Charging current of 30 A has to pass from a brass contact plate, through a wall of phenolic laminate 10 mm thick, to a cable lug behind it. The plate's flat back lies on the wall's front; an M5 screw comes through the plate and on through an 11.5 mm hole in the wall, and the lug has a 5.3 mm hole and a palm 11 mm wide. Laminate creeps under a screw's load and must not loosen the joint over years of daily docking. Two go into each vehicle, which makes 600 a year.

If the screw squeezed the laminate, creep would slacken the joint and the contact would heat up. So this part has to carry both the current and the clamping force past the wall.

I make it a brass tube 12 mm long. It bears on the plate's back and stands 2 mm proud of the 10 mm wall, so plate, sleeve and lug are clamped metal to metal and the laminate takes none of that force. Brass matches the plate and turns quickly from bar. Both ends are faced, because they are the electrical contacts.

The outside is 11 mm, which drops into the 11.5 hole, and the bore is 5.5 for the M5 screw. That leaves 71 mm² of metal, or 0.4 A/mm² at 30 A. The outer edges are chamfered by 0.3 to keep burrs off the contact faces.

The part in CadQuery (millimetres):

```python
"""Contact sleeve. Bears on the back of a contact plate and stands 2 proud of the block, so that plate, sleeve and lug are clamped metal to metal."""

import cadquery as cq

CLEAR = {3: 3.4, 4: 4.5, 5: 5.5, 6: 6.6, 8: 9.0, 10: 11.0}
SLEEVE_D = 11
SLEEVE_L = 12
SLEEVE_EDGE = 0.3

result = (
    cq.Workplane("XY")
    .circle(SLEEVE_D / 2)
    .extrude(SLEEVE_L)
    .edges("%CIRCLE")
    .chamfer(SLEEVE_EDGE)
    .faces(">Z")
    .workplane(origin=(0, 0, 0))
    .hole(CLEAR[5])
)
```
